- Function: a rigid connection between two power terminals in a 24 V robot.
- Terminals: round posts 15 mm across, in one place a tab 20 mm wide, 50 mm apart, with level tops, each tapped M6 and 12 mm deep. M6 x 12 screws, each with a captive spring washer, hold the link. At three of a robot's eight link ends a resistor's tab, 1 mm thick, lies between the link and the screw's head.
- The posts belong to separately screwed units, so their spacing may be off by half a millimetre.
- In line with the link, 26 mm beyond a post, stands the same contactor's other post, which may be at another voltage. On one contactor that post carries a second link, which runs the other way.
- Current: up to 75 A for two hours, behind a 100 A fuse.
- Air around it is warm, and it must not corrode at its joints.
- Four per robot, 1600 a year.

The link is copper, 20 mm wide and 4 mm thick. Its weakest section, at a hole, is (20 - 6.6) x 4 = 54 mm², so 75 A is 1.4 A/mm². Over 50 mm the resistance is about 11 microohms and the loss 0.06 W, so the bar doesn't warm its terminals.

The width covers the 15 mm posts fully. Of a 12 mm screw, the bar takes 4 mm and the flattened spring washer about 1.6 mm. That leaves 6.4 mm for the post, or 5.4 mm where a resistor's tab lies on the bar, which is 0.9 of the screw's diameter.

Holes of 6.6 mm let the spacing vary by 0.6 mm either way without forcing the posts. The bar ends 10 mm beyond each hole, which leaves 8.5 mm of air to the neighbouring post. Where that post carries a link too, 26 - 2 x 10 = 6 mm is left between the two links' ends, which is ample at 24 V. The corners have 5 mm radii.

It is a flat blank, so it is laser cut, tumbled to remove burrs that would hold the joint open, and tinned against oxide. It is the same from both ends and on both faces, and can't be fitted wrongly.

The model, in OpenSCAD:

```openscad
// Link bar.

$fn = 96;

BAR_W = 20;
BAR_T = 4;
BAR_HOLE = 6.6;
LINK_PITCH = 50;

// A cylinder on the z axis.
module rod(d, z0, z1) {
    translate([0, 0, min(z0, z1)])
        cylinder(d = d, h = abs(z1 - z0));
}

// A hole under each seat.
module holes(seats, d, deep = 12) {
    for (seat = seats)
        translate(seat)
            rod(d, 1, -deep);
}

// A box with round upright corners on the z axis.
module slab(width, length, radius, z0, z1) {
    translate([0, 0, z0])
        linear_extrude(height = z1 - z0)
            offset(r = radius)
                offset(delta = -radius)
                    square([width, length], center = true);
}

pitch = LINK_PITCH;

difference() {
    translate([pitch / 2, 0, 0])
        slab(pitch + BAR_W, BAR_W, 5, 0, BAR_T);
    holes([for (x = [0, pitch]) [x, 0, BAR_T]], BAR_HOLE);
}
```
